This is the centre piece of a single-use infusion stopcock, and it carries every other piece. Datum: the valve axis Z crosses the port axis X.

- 20 million a year; bubbles must show; alcohol wipes.
- In the plane Z = 0: male Luer at 0°, female Luer locks at 180° and 270°. ISO 80369-7: tip 3.98, mouth 4.28, lugs 7.8 mm, 6% taper.
- A soft plug with 2 mm passages turns in it: 8.17 mm at Z = 0, radius growing 0.03 per mm upward. The cone ends at Z = −2.1. A 7.35 mm neck follows to −5.8, then an 8.0 mm bead; foot at −7.8. Its boss starts at Z = 6.25. It must seal 5.5 bar and stay in.
- A collar slides on the male side, rear face from X = 6.5 to 11.0, stopped at both ends. Its 4.8 mm lip runs from a 45° cone, 0.7 mm ahead of that face, to a square shoulder at 2.8 mm; its bore beyond is 5.15 mm. Its front is 16.7 mm from the rear; the cone stands at least 2.1 mm further.
- The collar pulls with 75 N.

The body has to be clear and hold its tapers, so it is moulded in polycarbonate, parted through the ports and drafted both ways from there.

The seat is 8.00 mm at the ports, which squeezes the plug by 0.17 mm. Above Z = 2.1 it opens into a guide with 0.05 mm of play, which takes tilt. A 7.4 mm ledge catches the bead by 0.3 mm a side.

The stem steps from 5.2 to 4.6 mm at X = 7, which stops the collar going back. Going forward, its shoulder meets a 5.05 mm ridge at X = 11.0 + 2.8 = 13.8. The overlap is 1.93 mm², so 75 N gives 39 MPa. A 2 mm ramp ahead of the ridge stretches the lip gradually at assembly.

The tip lies at X = 29.9, 2.2 mm beyond the collar. The male bore is drafted from both ends, 2 mm narrowing to 1.75 mm. Female hubs of 6.3 mm leave 1.0 mm of wall just inside the mouth's chamfer.

The model, in CadQuery:

```python
"""Body."""

from math import radians, tan
import cadquery as cq

DRAFT = 0.6
SLOPE = tan(radians(DRAFT))
TAPER = 0.03  # a side: 6% on the diameter
CONE_D = 3.98
CONE_L = 8.5
SOCKET_D, SOCKET_L = 4.28, 8
EDGE_BREAK = 0.2  # at a cone's tip and a socket's mouth
THREAD_D = 8
FLANK = tan(radians(25))  # the lugs' bearing face
LUG_D, LUG_W, LUG_T = 7.8, 3, 1.2
BARREL_D = 12.4
BARREL_TOP, BARREL_FOOT = 6, -8
SEAT_D, SEAT_TAPER, SEAT_END = 8, 0.03, -3.5
BAND_TOP = 2.1
LEDGE_D, LEDGE_Z, LEDGE_H, FOOT_BORE_D = 7.4, -5.8, 1, 9.4
WAY_D = 2  # the passages in ports and plug
FEMALE_PORTS = (180, 270)
PORTS = (0, *FEMALE_PORTS)
HUB_D, HUB_END = 6.3, 14.5
STEM_D, STEM_END = 5.2, 7
TIP_X = 29.9
THROAT_D, THROAT_X = 1.75, (SEAT_D / 2 + TIP_X) / 2  # the male bore is drafted from both ends
TRACK_D = 4.6  # inside the collar the stem steps down, and the collar's lip turns and slides there
RIDGE_D, RIDGE_X, RIDGE_W = 5.05, 13.8, 0.5
RAMP_L = 2  # ahead of the ridge: it stretches the lip once, at assembly
PLUG_D = SEAT_D + 0.17
JOURNAL_PLAY = 0.05  # in the guide over the band and in the ledge under it, which take the handle's tilt
GUIDE_D = PLUG_D + JOURNAL_PLAY
LIP_D = TRACK_D + 0.2


def turned(points, plane="XY", axis=(1, 0, 0), rounds=None):
    """A closed outline on a plane, revolved about an axis of that plane; rounds gives a radius for a corner's index."""
    outline = cq.Sketch().polygon([*points, points[0]])
    for corner, radius in (rounds or {}).items():
        nearest = cq.selectors.NearestToPointSelector((*points[corner], 0))
        outline = outline.vertices(nearest).fillet(radius).reset()
    return cq.Workplane(plane).placeSketch(outline).revolve(360, (0, 0, 0), axis)


def on_seat(diameter, z):
    """The point at that height on the valve's cone, which has that diameter at the ports."""
    return diameter / 2 + SEAT_TAPER * z, z


barrel, hub, way, socket = BARREL_D / 2, HUB_D / 2, WAY_D / 2, SOCKET_D / 2
lug_back, floor = HUB_END - LUG_T, HUB_END - SOCKET_L
lugs = turned([(lug_back, 0), (lug_back, hub), (lug_back + FLANK * (LUG_D / 2 - hub), LUG_D / 2),
               (HUB_END, LUG_D / 2), (HUB_END, 0)])
lugs = lugs.intersect(cq.Workplane("XY").box(2 * TIP_X, LUG_W, THREAD_D))

# Barrel with three blended ports, drafted both ways from their plane
body = turned([(0, BARREL_FOOT), (barrel + SLOPE * BARREL_FOOT, BARREL_FOOT),
               (barrel - SLOPE * BARREL_FOOT, -BARREL_FOOT), (0, -BARREL_FOOT)], "YZ", (0, 1, 0))
for angle in PORTS:
    diameter, length = (HUB_D, HUB_END) if angle in FEMALE_PORTS else (STEM_D, STEM_END)
    port = cq.Workplane("YZ").circle(diameter / 2).extrude(length)
    body = body.union(port.rotate((0, 0, 0), (0, 0, 1), angle))
body = body.edges("%BSPLINE").fillet(0.5)
above = cq.Workplane("XY").box(4 * TIP_X, 4 * TIP_X, TIP_X, centered=(True, True, False))
body = body.cut(above).mirror("XY", union=True).cut(above.translate((0, 0, BARREL_TOP)))
body = body.edges("<Z or >Z").fillet(0.3)
for angle in FEMALE_PORTS:
    body = body.union(lugs.rotate((0, 0, 0), (0, 0, 1), angle))

# The collar's track, its ridge and ramp, and the male Luer cone
body = body.union(turned(
    [(STEM_END, 0), (STEM_END, STEM_D / 2), (STEM_END + (STEM_D - TRACK_D) / 2, TRACK_D / 2),
     (RIDGE_X, TRACK_D / 2), (RIDGE_X, RIDGE_D / 2), (RIDGE_X + RIDGE_W, RIDGE_D / 2),
     (RIDGE_X + RIDGE_W + RAMP_L, LIP_D / 2), (TIP_X - CONE_L, CONE_D / 2 + TAPER * CONE_L),
     (TIP_X, CONE_D / 2), (TIP_X, 0)], rounds={2: 0.3, 8: EDGE_BREAK}))

# Bore: lead-in, guide, conical seat, ramp, and the ledge that holds the plug's bead
body = body.cut(turned(
    [(0, BARREL_TOP), on_seat(GUIDE_D + 0.6, BARREL_TOP), on_seat(GUIDE_D, BARREL_TOP - 0.5),
     on_seat(GUIDE_D, BAND_TOP + 0.4), on_seat(SEAT_D, BAND_TOP),
     on_seat(SEAT_D, SEAT_END), (LEDGE_D / 2, LEDGE_Z + LEDGE_H), (LEDGE_D / 2, LEDGE_Z),
     (FOOT_BORE_D / 2, LEDGE_Z), (FOOT_BORE_D / 2 + 0.1, BARREL_FOOT), (0, BARREL_FOOT)],
    "XZ", (0, 1, 0), rounds={8: 0.3}))

# Male bore and Luer sockets
body = body.cut(turned([(0, 0), (0, way), (LEDGE_D / 2, way), (THROAT_X, THROAT_D / 2), (TIP_X, way), (TIP_X, 0)]))
luer_socket = turned([(0, 0), (0, way), (floor - 0.5, way), (floor, socket - TAPER * SOCKET_L),
                      (HUB_END - EDGE_BREAK, socket - TAPER * EDGE_BREAK), (HUB_END, socket + EDGE_BREAK),
                      (HUB_END, 0)])
for angle in FEMALE_PORTS:
    body = body.cut(luer_socket.rotate((0, 0, 0), (0, 0, 1), angle))

result = body
```
